- Gives a gripper's metal fingertip a soft, high-friction face for 30 mm painted wooden cubes.
- Fingertip: a bar 5 mm thick in the closing direction and 6 mm wide, with 1.5 mm corner radii at its end. It is straight for the last 15 mm.
- With the jaws shut, the two metal tips stand 3 mm apart, and the soft faces should just meet.
- Each finger presses with about 7 N, and with twice that if the motor stalls. The heaviest object weighs 100 g.
- It must stay on in use, yet come off by hand when worn.
- Pupils handle it daily, indoors.
- Two per gripper, 4,000 a year.

Friction is easy to get: 1 N of weight on two faces pressed with 7 N needs a coefficient of only 0.07. What matters is a broad face and a firm seat.

The sleeve is a closed cap of nitrile rubber, pressed in a two-part mould and open at one end. Its pocket is 4.5 x 5.5 mm, 0.5 mm under the fingertip each way, so it stretches by about a tenth and grips without glue. The pocket is 12 mm deep and stays on the straight part of the finger.

Outside it is moulded 8 mm thick, which is the 5 mm finger plus half of the 3 mm gap on each side. Stretched over the finger it grows to about 8.3 mm, so the soft faces meet with the metal tips still 3.3 mm apart. The jaws then stop up to 0.3 mm early, which does no harm to their grip on a 30 mm cube, but misses the need that the faces just meet at 3 mm. To meet it, the sleeve must be moulded 7.7 mm thick, which grows to 8 mm on the finger. The paddle is 11 mm wide, which leaves a flat face of 8 mm between its rounded edges against the metal's 6 mm, so a cube is less free to rock. The paddle's end corners are rounded to 5 mm and its outer edges to 1.5 mm, so they do not catch on neighbouring cubes.

The model, in CadQuery:

```python
"""Finger sleeve. A rubber paddle, stretched over the finger's tip; it opens toward -Z."""

import cadquery as cq

FINGER_T = 6
FINGER_W = 5
SLEEVE_L, SLEEVE_WALL, SLEEVE_W, SLEEVE_GRIP = 13.5, 1.5, 11, 0.5

paddle = (
    cq.Workplane("XY")
    .box(FINGER_W + 2 * SLEEVE_WALL, SLEEVE_W, SLEEVE_L, centered=(True, True, False))
    .edges("|X and >Z")
    .fillet(5)
    .faces("|X")
    .edges("not <Z")
    .fillet(1.5)
)

pocket = (
    cq.Workplane("XY")
    .box(
        FINGER_W - SLEEVE_GRIP,
        FINGER_T - SLEEVE_GRIP,
        SLEEVE_L - SLEEVE_WALL,
        centered=(True, True, False),
    )
    .edges("|Y and >Z")
    .fillet(1.5)
)

result = paddle.cut(pocket)
```
